- Clamps a dispenser's outlet tube into its valve body by pressing on a tapered ring.
- Datum: the outer face of that ring, when tight; z outward along the tube.
- Ring: 9 mm outside diameter, standing 1.5 mm proud of the threaded nipple.
- Nipple: M12 x 1 outside, from z −1.5 back to z −10.
- Tube: 6 mm, passing straight out through the part.
- Tightened by fingers, before a cover goes over it; the cover leaves 19 mm across.
- Load: 2 bar in the tube pushes out with about 6 N, besides the clamping force.
- Not in the liquid, but splashed by it; steamed at 121 °C.
- 20,000 needed a year.

Finger tightening, and nothing worse than splashes and steam at 121 °C, allow a plain PP moulding in an autoclavable grade. The nut is a cup: a thread 9.5 mm deep and a 2 mm floor with a 6.3 mm hole for the tube. The floor presses on the ring's face.

With the ring 1.5 mm proud, 8 mm of thread is engaged. The nipple's thread runs 0.5 mm further, so the nut can still be drawn up before it runs out of thread.

The outside is 16 mm across, small enough for the cover. Twelve shallow scallops give the fingers grip and leave at least 1.2 mm of wall over the thread. The outside tapers by 1° for release. The mould parts at the open end, and a core unscrews to free the thread.

The part in build123d (millimetres):

```python
"""Tube nut. Origin on the face that presses the ferrule."""

from build123d import *

PLAY = 0.15  # a side, between mouldings
TUBE_D = 6
NIPPLE_D = 12
TUBE_NUT_D = 16
TUBE_NUT_L = 9.5


def spin(*points, on=Plane.XZ, mode=Mode.ADD):
    """Revolves an (r, z) profile about the plane's upright axis; a third figure rounds that corner."""
    with BuildSketch(on) as profile:
        Polygon(*[p[:2] for p in points], align=None)
        for r, z, radius in (p for p in points if len(p) == 3):
            fillet(profile.vertices().sort_by_distance((r, z, 0))[0], radius)
    return revolve(profile.sketch, Axis(on.origin, on.y_dir), mode=mode)


with BuildPart() as nut:
    with BuildSketch(Plane.XY.offset(-TUBE_NUT_L)):
        Circle(TUBE_NUT_D / 2)
        with PolarLocations(TUBE_NUT_D / 2 + 0.4, 12, start_angle=15):
            Circle(1, mode=Mode.SUBTRACT)
    extrude(amount=TUBE_NUT_L + 2, taper=1)
    spin((0, -TUBE_NUT_L), (NIPPLE_D / 2, -TUBE_NUT_L), (NIPPLE_D / 2, 0), (TUBE_D / 2 + PLAY, 0), (TUBE_D / 2 + PLAY, 2),
         (0, 2), mode=Mode.SUBTRACT)

result = nut.part
```
